A wearer of up to 125 kg kneels on the front of a prosthetic knee, and needs a soft, replaceable cover there that protects floor, trousers and the hard shell beneath. On its centre line the shell stands 39 mm ahead of the knee axis at 33 mm below it, 47.4 mm at 9 mm below and 49 mm at 7 mm above, and curves back at the sides. It offers three holes for 2.2 mm screws, 8.8 mm above the axis: one in the middle, and one at each side, about 22 mm out and 32 mm ahead, facing 55 degrees outward. Behind the pad a cover wraps each side of the knee, and the pad must stop short of it: its front edge stands about 15 mm ahead of the axis at 4 mm below it, and 24 mm at 10 mm above. Stay within 55 mm ahead of the axis and 24 mm above it, where a battery lid opens; expect rain, grit and sunlight, and 1,500 pads a year.

TPU resists abrasion far better than soft rubber and moulds in one shot, so the pad can be a cheap spare. Its back follows the shell with 0.05 mm of room, and the shell carries the load.

I put the thickness where the knee meets the floor: about 4 mm at the height of the screws, thinning to under 2 mm lower down. The front stands 53 mm ahead of the axis.

No screw head may touch the floor. The middle recess is about 3 mm deep; washer and head fill 2.3 mm of it, so the head stays nearly 1 mm under the surface. A 5 mm washer spreads the clamping over the 0.8 mm of pad beneath, and the recess's mouth is rounded.

Seven bowed grooves cross the front, at most 0.85 mm deep, and leave about 1.7 mm of material at the thinnest. The side recesses slant, so they are bored after moulding and the mould needs no slides for them.

The part in CadQuery (millimetres):

```python
"""Kneecap pad. The knee axis runs along x at y = 0, z = 221.5; the front is -y, and z points up. The shield is the shell that the pad covers."""

import math
import cadquery as cq

SHIELD_ANGLES = (0, 12, 24, 36, 46, 56, 70, 90)
SHIELD = [(164, 34.4, 34.4, 34.4, 34.4, 34.4, 34.4, 34.4, 34.4), (172, 34.5, 34.5, 34.4, 34.3, 34.2, 34.2, 34.2, 34.2), (180, 35.9, 35.7, 35.1, 34.3, 33.9, 33.8, 33.8, 33.8),
          (188, 39.2, 38.6, 37, 35, 33.8, 33.4, 33.4, 33.4), (196, 43, 42.2, 40, 36.7, 34.3, 33.2, 33.1, 33.1), (204, 45.6, 44.9, 42.8, 39.4, 35.7, 33.1, 32.7, 32.7),
          (212, 47.4, 46.7, 44.6, 40.6, 35.9, 32.7, 32.1, 32.1), (220, 48.5, 47.8, 45.6, 39.4, 33.4, 31.9, 31.8, 31.8), (228, 49, 48.3, 45.6, 37.6, 32.2, 31.7, 31.7, 31.7),
          (236, 48.8, 48.1, 45.2, 37.4, 32.1, 31.7, 31.7, 31.7), (244, 47.6, 46.9, 44.2, 37.2, 32.1, 31.7, 31.7, 31.7)]
PAD_AXIS_Y = -20
PAD = [(184, 19.6, (20.8, -30.5), (25.5, -25.5), (28.8, -20)), (190, 22, (21.8, -30.7), (25.7, -25.5), (28.8, -20)), (196, 24.7, (23.1, -31), (26.2, -25.5), (28.8, -20)),
       (202, 27, (24.7, -31), (27, -25.5), (28.9, -20)), (208, 28.8, (26.2, -31), (27.6, -25.5), (28.8, -20)), (214, 30.4, (27.5, -31.3), (27.6, -25.5), (28, -20)),
       (220, 31.8, (28.7, -31.6), (26.9, -26.4), (26.6, -20.3)), (226, 32.8, (30, -31.6), (25.8, -27.4), (24.3, -21.6)), (232, 33.2, (30.4, -31.6), (25.2, -27.8), (23.3, -22)),
       (238, 33.1, (29.2, -32.6), (24.6, -28), (23.3, -22)), (244, 32.4, (27, -34), (24, -28.4), (23.3, -22)), (250, 31, (25, -35), (23.6, -28.6), (23.3, -22))]
PAD_NOSE_ANGLES = (0, 19, 38, 54)
PAD_FOOT_EDGE = [(0, -41.4, 188.6), (7.5, -40.6, 190), (14, -38.8, 193.5), (21.2, -34.6, 199.3), (26.4, -26.5, 209), (28.3, -17, 217.3), (29, -8, 224)]
PAD_TOP_EDGE = [(0, -52.6, 243.4), (10.5, -50.9, 243.4), (19.6, -46, 243), (26.4, -39, 241.6), (29.8, -31.8, 238.6), (29, -22, 237.4), (29, -10, 237.4)]
PAD_BACK = [(-70, 180), (-16.8, 180), (-16.8, 217.4, 1.5), (-26, 228, 12), (-26, 250), (-70, 250)]  # y, z
PAD_FOOT_ROUND = [(-9, 0), (-4, 0), (-1.2, 0), (0.3, 0.7), (2, 3), (4, 7)]  # out from the edge, and up
PAD_TOP_ROUND = [(-10, 0), (-5.5, 0), (-2.4, -0.1), (-0.6, -0.9), (0.6, -3), (2.6, -7)]
PAD_SCREW_Z, PAD_RECESS, TAPPING_HOLE = 230.3, 5.2, (1.8, 2.5)  # pilot and clearance
PAD_SIDE_SCREW, PAD_SIDE_ANGLE = (28.3, -37), 55
PAD_MOUTH = (2.9, 1.2)
GROOVES = [(222.7, 16), (220.2, 15), (217.7, 13.7), (215.2, 11.6), (212.7, 9.1), (210.2, 6.4), (207.7, 2.8)]  # z, half length; the last two are bowed less and run out at about 7 and 6
GROOVE_R, GROOVE_TILT = 1, 22  # each lies in a tilted plane, so that its ends rise


def outline(corners, plane="XZ"):
    """A closed wire through these corners; a third number rounds its corner."""
    spots = [cq.Vector(*c[:2]) for c in corners]
    sketch = cq.Workplane(plane)
    for k, (corner, p) in enumerate(zip(corners, spots)):
        a, b = (spots[k - 1] - p).normalized(), (spots[(k + 1) % len(spots)] - p).normalized()
        half = a.getAngle(b) / 2
        run = corner[2] / math.tan(half) if len(corner) > 2 else 0
        start, end = p + a * run, p + b * run
        sketch = sketch.lineTo(start.x, start.y) if k else sketch.moveTo(start.x, start.y)
        if run:
            middle = p + (a + b).normalized() * (corner[2] * (1 / math.sin(half) - 1))
            sketch = sketch.threePointArc((middle.x, middle.y), (end.x, end.y))
    return sketch.close()


def radial(angle, r, z):
    """A place at that angle from the front, with its z pointing outward."""
    return cq.Location((0, 0, z), (0, 0, 1), angle) * cq.Location((0, -r, 0), (1, 0, 0), 90)


def part_at(solid, knife, inside):
    """What is left of the solid round that point, once the face has cut it."""
    point = cq.Vertex.makeVertex(*inside)
    return min(solid.split(knife).Solids(), key=lambda s: s.distance(point))


def nose_wire(half, z):
    """A closed section from the points of its right half, front first."""
    points = [cq.Vector(x, y, z) for x, y in [*((-x, y) for x, y in half[:0:-1]), *half]]
    return cq.Wire.assembleEdges([cq.Edge.makeSpline(points, parameters=list(range(len(points)))), cq.Edge.makeLine(points[-1], points[0])])


def shield_points(row, inward):
    """A row of the shield as points, so far inside its outer face."""
    spots = [cq.Vector(r * math.sin(math.radians(a)), -r * math.cos(math.radians(a))) for a, r in zip(SHIELD_ANGLES, row[1:])]
    ahead = [cq.Vector(1, 0), *(b - a for a, b in zip(spots, spots[2:])), cq.Vector(0, 1)]
    return [(p.x - inward * t.y / t.Length, p.y + inward * t.x / t.Length) for p, t in zip(spots, ahead)]


def shield_body(inward=0.0):
    """The solid that the shield's outer face bounds, or one so far inside it."""
    return cq.Solid.makeLoft([nose_wire(shield_points(row, inward), row[0]) for row in SHIELD])


def pad_body():
    sections = []
    for z, r, *tail in PAD:
        nose = [(r * math.sin(math.radians(a)), PAD_AXIS_Y - r * math.cos(math.radians(a))) for a in PAD_NOSE_ANGLES]
        sections.append(nose_wire([*nose, *tail, (tail[-1][0] / 2 + 16, -14.5), (32, -8)], z))
    return cq.Solid.makeLoft(sections)


def pad_nose(z):
    """The radius of the pad's nose at that height."""
    (z0, r0, *_), (z1, r1, *_) = next(pair for pair in zip(PAD, PAD[1:]) if pair[1][0] >= z)
    return r0 + (r1 - r0) * (z - z0) / (z1 - z0)


def pad_edge(half, rounding):
    """The face that trims an edge of the pad, rounded on the outside."""
    points = [cq.Vector(*p) for p in [*((-x, y, z) for x, y, z in half[:0:-1]), *half]]
    wires = []
    for out, up in rounding:
        ring = [p + cq.Vector(p.x, min(p.y - PAD_AXIS_Y, 0)).normalized() * out + cq.Vector(0, 0, up) for p in points]
        wires.append(cq.Wire.assembleEdges([cq.Edge.makeSpline(ring, parameters=list(range(len(ring))))]))
    return cq.Solid.makeLoft(wires).Faces()[0]


def pad_screws():
    """Where the washers of the pad's three screws bear."""
    sides = [cq.Location((s * PAD_SIDE_SCREW[0], PAD_SIDE_SCREW[1], PAD_SCREW_Z)) * radial(s * PAD_SIDE_ANGLE, -2.9, 0) for s in (1, -1)]
    return [radial(0, 49.9, PAD_SCREW_Z), *sides]


def pad_screw_seat(rounded=False):
    """Recess and hole for a screw of the pad."""
    r, (depth, bend) = PAD_RECESS / 2, PAD_MOUTH
    mouth = [(r + 0.02, depth, bend), (r + 3, depth + 0.8), (r + 3.1, 6)] if rounded else [(r + 0.06, 6)]
    section = [(0, -9), (TAPPING_HOLE[1] / 2, -9), (TAPPING_HOLE[1] / 2, 0), (r - 0.04, 0), *mouth, (0, 6)]
    return outline(section).revolve(360, (0, 0), (0, 1)).val()


def pad_blank(inward=-0.05):
    spot = (0, -51, 225)
    above = cq.Workplane("XY").workplane(offset=SHIELD[-1][0] - 0.2).rect(200, 200).extrude(20)
    pad = (
        cq.Workplane(obj=pad_body())
        .cut(above)
        .intersect(outline(PAD_BACK, "YZ").extrude(45, both=True))
        .cut(cq.Workplane(obj=shield_body(inward)))
    )
    body = part_at(pad.val(), pad_edge(PAD_FOOT_EDGE, PAD_FOOT_ROUND), spot)
    body = part_at(body, pad_edge(PAD_TOP_EDGE, PAD_TOP_ROUND), spot)
    return cq.Workplane(obj=body)


def pad_moulding(inward=-0.05):
    pad = pad_blank(inward)
    for z, half in GROOVES:  # each is deepest in the middle and runs out at its ends
        r, deep = pad_nose(z), min(0.3 + half / 25, 0.85)
        rise = (r - math.sqrt(r * r - half * half) - deep) * math.tan(math.radians(GROOVE_TILT))
        sag = (r - math.sqrt(pad_nose(z + rise) ** 2 - half * half) - deep) / math.cos(math.radians(GROOVE_TILT))
        bow = (half * half + sag * sag) / (2 * sag) if sag > 0.5 else 80
        place, centre = cq.Location((0, PAD_AXIS_Y - r + deep - GROOVE_R, z), (1, 0, 0), GROOVE_TILT), bow + GROOVE_R
        sweep_angle = math.degrees((half + 8) / bow)
        groove = (
            cq.Workplane("YZ")
            .circle(GROOVE_R)
            .revolve(2 * sweep_angle, (centre, 0), (centre, 1))
            .rotate((0, centre, 0), (0, centre, 1), -sweep_angle)
        )
        pad = pad.cut(cq.Workplane(obj=groove.val().moved(place)))
    return pad.cut(cq.Workplane(obj=pad_screw_seat(rounded=True).moved(pad_screws()[0])))


pad = pad_moulding()
for place in pad_screws()[1:]:
    pad = pad.cut(cq.Workplane(obj=pad_screw_seat().moved(place)))

result = pad
```
